- Stiffens a rover's side wall from inside, and carries one end of a cross bar under the lid.
- Datum: middle of a vertical row of three 3.4 mm holes in the wall, on its inner face. The other two lie 103 mm above and below.
- The cross bar's upright leg has its back face 15 mm to one side of the row. Its 3.4 mm hole is 106 mm above the datum and 23.5 mm in from the wall.
- On half of the places the bar lies to the left of the row, on the other half to the right.
- The wall's edge rails leave 226 mm of height.
- Load: a hand on the lid, up to 100 N down on the bar's end.
- Eight a year, all of one kind if possible.

One leg has to lie on the wall and the other against the bar, so a length of equal angle does the whole job: 30 x 30 x 3 in 6063, sawn to 225 mm and drilled in a jig.

The wall's row lands 18 mm from the heel. The free leg's inner face then stands 15 mm from the row, just where the bar's back is. Every hole is tapped M3 in the 3 mm leg, so all screws go in from the open side and nothing has to be held behind.

The load is small. 100 N at 23.5 mm from the wall gives 2.4 N m, which two wall screws 103 mm apart take with 23 N each.

To serve left and right with one piece, I put the bar's hole at both ends, 106 above and 106 below the middle. Turned end for end, the upright fits the other hand, and one hole stays empty.

CAD program (CadQuery, mm):

```python
"""Upright. Its origin is on the heel, at half length; the brief's datum is at x = 18 on the face y = 0, which lies on the wall."""

import cadquery as cq

BODY_W = 600
BODY_H = 262
PANEL_T = 1.5
RAIL_LEG = 18
RIB_LEG = 30
RIB_T = 3
RIB_SCREWS, RIB_TIE_X, RIB_TIE_DOWN = (-103, 0, 103), 275, 25


def angle(leg, thickness, length):
    """A length of equal angle along z, its heel on the axis."""
    return (
        cq.Workplane("XY")
        .polyline([(0, 0), (leg, 0), (leg, thickness), (thickness, thickness), (thickness, leg), (0, leg)])
        .close()
        .extrude(length / 2, both=True)
    )


LEG_X, LEG_Y = cq.Workplane("XZ"), cq.Workplane("YZ")  # outer faces of an angle's legs
UPRIGHT_L = BODY_H - 2 * RAIL_LEG - 1
TAP_D = 3

screw_holes = (
    LEG_X.pushPoints([(RIB_LEG / 2 + RIB_T, z) for z in RIB_SCREWS])
    .circle(TAP_D / 2)
    .extrude(-RIB_T)
)
tie_y = BODY_W / 2 - RIB_TIE_X - PANEL_T
tie_z = BODY_H / 2 - RIB_TIE_DOWN
tie_holes = (
    LEG_Y.pushPoints([(tie_y, -tie_z), (tie_y, tie_z)])
    .circle(TAP_D / 2)
    .extrude(RIB_T)
)

result = angle(RIB_LEG, RIB_T, UPRIGHT_L).cut(screw_holes).cut(tie_holes)
```
